- Guides both runs of a lifting chain across a carrier's floor and keeps them apart from cables and dirt.
- Datum: the floor, and the line midway between the runs.
- Chain: runs 25.9 mm either side of the line, its middle 8.5 above the floor. Links are 8.2 wide. The pins reach 6.75 up and down, and the joining link's clip 3.3 more upward.
- The chain is laid in from above during assembly, and a slack run may sag.
- Floor: M4 threads on the line, 200 apart. A separate lid closes the top.
- Room: 252 long between a sprocket's foot and a central cover. Some copies pass through an opening 72 wide.
- Sprockets carry the runs 32 to 47 beyond the duct's ends. At one end of one copy, one run's sprocket is 136 away.
- The chain moves only during lifts, at about 0.4 m/s.
- 30 a year, with no money for moulds.

Laying the chain in from above calls for two open channels, and thirty a year without a mould calls for printing. PA12 powder gives the thin walls in one piece, and a slack chain can slide on it.

Each channel is 11 mm wide, which leaves 1.4 mm on each side of the links. Its floor is 1 mm thick, so the pins pass 0.75 mm above it when the chain is taut. The duct is 22 mm high, which leaves 3.4 mm over the joining link's clip.

At both ends the channels flare by 1.5 mm a side over 10 mm, so a link that swings off the sprocket doesn't catch on an edge.

Both channel floors slope down to nothing over their last 3 mm at each end. Where the sprocket is 136 mm away, a chain of 4 N/m would clear a square 1 mm step only above 4 x 0.136² / (2 x 0.00075) = 49 N of tension; a slacker run could catch its pins there. The slopes go all the way down, as slack pins can sag right to the carrier's floor and would catch on any step that is left. A file then takes off whatever blunt edge the printer leaves there.

Between the channels a trough saves powder and holds two fixing holes in a 4 mm floor. The whole is 250 x 68 mm and passes the 72 mm opening.

The model, in build123d:

```python
"""Chain duct 250. Two channels, open at the top, into which the chain is laid. A slack run slides on their floors; a sprocket close to a mouth holds it clear of the floor's end, but one run of one copy has none close by, so the floors slope down to nothing at both ends.
The carrier's floor is at z = 62; x runs along the line midway between the runs, from one end of the duct"""

from math import pi, sin
from build123d import *

Z = Vector(0, 0, 1)
SIDES = (-1, 1)
CLEARANCE = {3: 3.4, 4: 4.5, 5: 5.5, 6: 6.6, 8: 9}
FLOOR_Z = 62
PRINT_WALL, EAR_T = 2, 4
CHAIN_PITCH = 9.525
TEETH = 17
SPROCKET_R = CHAIN_PITCH / 2 / sin(pi / TEETH)
CHAIN_DUCT = (68, 22)
CHAIN_DUCT_L = (250, 350)
TIE_PITCH = 50
CHANNEL, CHANNEL_FLOOR, LEAD_IN = 11, 1, (10, 1.5)  # 11 x 21 under the lid, for 8.2 x 16.8 at the connecting link; each mouth flares sideways
FLOOR_SLOPE = 3  # length of the slope at each end of the channels' floors; a file takes off the blunt edge that the printer leaves
DUCT_TOP = FLOOR_Z + CHAIN_DUCT[1]


def at(x, y, z, way=Z, across=None):
    """A place whose z axis points along way; a hole or a screw goes in against it."""
    return Plane((x, y, z), x_dir=across, z_dir=way).location


def back(places, by):
    """The same axes, taken by so much further out."""
    return [p * Pos(0, 0, by) for p in places]


def drill(d, depth, places):
    with Locations(*places):
        Cylinder(d / 2, depth, align=(Align.CENTER, Align.CENTER, Align.MAX), mode=Mode.SUBTRACT)


def clear(m, depth, places):
    drill(CLEARANCE[m], depth, places)


def block(x, y, z, mode=Mode.ADD):
    with Locations((sum(x) / 2, sum(y) / 2, sum(z) / 2)):
        Box(x[1] - x[0], y[1] - y[0], z[1] - z[0], mode=mode)


def span(size):
    return -size / 2, size / 2


def duct_screws(length):
    return [at(x, 0, FLOOR_Z) for x in (TIE_PITCH / 2, length - TIE_PITCH / 2)]


length = CHAIN_DUCT_L[0]

(wide, high), (long, flare) = CHAIN_DUCT, LEAD_IN
half, floor = CHANNEL / 2, FLOOR_Z + CHANNEL_FLOOR
edge = [(0, half + flare), (long, half), (length - long, half), (length, half + flare)]
with BuildPart() as duct:
    block((0, length), span(wide), (FLOOR_Z, DUCT_TOP))
    block((0, length), span(2 * SPROCKET_R - CHANNEL - 2 * (PRINT_WALL + 1)), (FLOOR_Z + EAR_T, DUCT_TOP), Mode.SUBTRACT)
    with BuildSketch(Plane.XY.offset(FLOOR_Z)):
        with Locations(*[(0, s * SPROCKET_R) for s in SIDES]):
            Polygon(*[(x, -y) for x, y in edge], *edge[::-1], align=None)
    extrude(amount=high, mode=Mode.SUBTRACT)
    with BuildSketch(Plane.XZ):  # the channels' floors, sloping down to the carrier's at both ends
        Polygon((0, FLOOR_Z), (FLOOR_SLOPE, floor), (length - FLOOR_SLOPE, floor), (length, FLOOR_Z), align=None)
    extrude(amount=wide / 2, both=True)
    clear(4, EAR_T, back(duct_screws(length), EAR_T))

result = duct.part
```
